Along the rear of each track cover on a pond-cleaning crawler, a guard has to shield two axle ends from walls and carry the arm of a guide roller; 40 are needed a year, for use under fresh water. Measured from the rear axle on the cover's flat outer face, that axle's M10 stud and 16 mm nut stand 12.5 mm proud and move up to 30 mm rearward as the chain wears, and the nut must come off at any position, while the second axle, 279 mm forward, has an M10 screw with a 17.5 mm head that is driven and withdrawn straight outward. The roller arm, 28 mm wide, joins the guard's underside 6 mm forward and 15 mm out from the cover, and brings in up to 650 N toward the machine; the cover reaches at least 52 mm above and below the axles.

Something must stand over the axle ends, stay open for tools and stiffen a thin cover. A channel with its open side against the cover does all three, if it reaches far enough back. I cut it from 2 mm 316 and fold it twice. It is welded to the cover along both edges.

It stands 24 mm out, so its web clears the stud by 9.5 mm. Its 46 mm height leaves 42 mm inside for a spanner on the 16 mm nut. The ends stay open, and the rear one is only 18 mm behind the axle, so the nut and its washer come out that way wherever the axle stands. A closed end would trap them. But on a worn chain the rear stud stands up to 12 mm behind that end, no longer under the web. A flat wall along the strip still stays 11.5 mm off it, but a post or the corner of a wall could strike it there, so as drawn the strip fails to shield that axle over its whole travel. It must run 24 mm further back, to 42 mm behind the axle's first place: at full travel the nut's 20 mm washer reaches 30 + 10 = 40 mm. The cover still lies under both welds there, and the nut still leaves by the open end. Between the flanges an open-ended spanner with a 14 mm shank then swings a little over 30°, enough if it is turned over after each stroke.

A 20 mm hole opposite each axle lets the second axle's 17.5 mm screw head through. The strip is 368 mm long and runs on past the second axle. The lower flange gives the roller arm a flat seat to weld to.

CAD program (build123d, mm):

```python
"""Rear strip. A channel with its open side on z = 0."""

from build123d import *

SHEET = 2
CHAIN_12B = dict(pitch=19.05, roller=12.07, inside=11.68, plate=1.8, high=16.1, pin=5.72, pin_l=22.7)  # ISO 606
BLOCK_T = 12
WHEELBASE = 44 * CHAIN_12B["pitch"]
WHEEL_D = 228
AXLE_Z = WHEEL_D / 2 + BLOCK_T
AXLES = [Vector(WHEELBASE * k / 3, AXLE_Z) for k in range(4)]
STRIP_X, STRIP_H, STRIP_DEPTH, STRIP_HOLE_D = (-18, 350), 46, 24, 20


def left_of(way):
    return Vector(-way.Y, way.X).normalized()


def crossing(p, u, q, v):
    """Where the line through p along u meets the line through q along v."""
    return p + u * ((q - p).cross(v).Z / u.cross(v).Z)


def beside(points, gap):
    """The line that runs at that gap to the left of a bent line."""
    ways = [b - a for a, b in zip(points, points[1:])]
    corners = [crossing(p + left_of(u) * gap, u, p + left_of(v) * gap, v) for p, u, v in zip(points[1:], ways, ways[1:])]
    return [points[0] + left_of(ways[0]) * gap, *corners, points[-1] + left_of(ways[-1]) * gap]


def corner(p, radius=0):
    return p.X, p.Y, radius


def outline(corners):
    """A closed sketch through corners (x, y, radius)."""
    with BuildSketch(mode=Mode.PRIVATE) as sketch:
        area = sum(a[0] * b[1] - a[1] * b[0] for a, b in zip(corners, [*corners[1:], corners[0]]))
        Polygon(*[c[:2] for c in corners[::1 if area > 0 else -1]], align=None)
        for x, y, radius in corners:
            if radius:
                fillet(sketch.vertices().sort_by_distance((x, y, 0))[0], radius)
    return sketch.sketch


def folded(points, thickness, radius):
    """The section of a folded sheet that lies to the left of a bent line."""
    points = [Vector(p) for p in points]
    turns = [0, *[1 if (b - a).cross(c - b).Z > 0 else -1 for a, b, c in zip(points, points[1:], points[2:])], 0]
    near = [corner(p, k and radius + thickness * (k > 0)) for p, k in zip(points, turns)]
    far = [corner(p, k and radius + thickness * (k < 0)) for p, k in zip(beside(points, thickness), turns)]
    return outline(near + far[::-1])


half = STRIP_H / 2 - SHEET
with BuildPart() as strip:
    with BuildSketch(Plane.YZ.offset(STRIP_X[0])):
        add(folded([(-half, 0), (-half, STRIP_DEPTH - SHEET), (half, STRIP_DEPTH - SHEET), (half, 0)], SHEET, SHEET))
    extrude(amount=STRIP_X[1] - STRIP_X[0])
    with Locations(*[(axle.X, 0, STRIP_DEPTH) for axle in AXLES[:2]]):
        Hole(STRIP_HOLE_D / 2)

result = strip.part
```
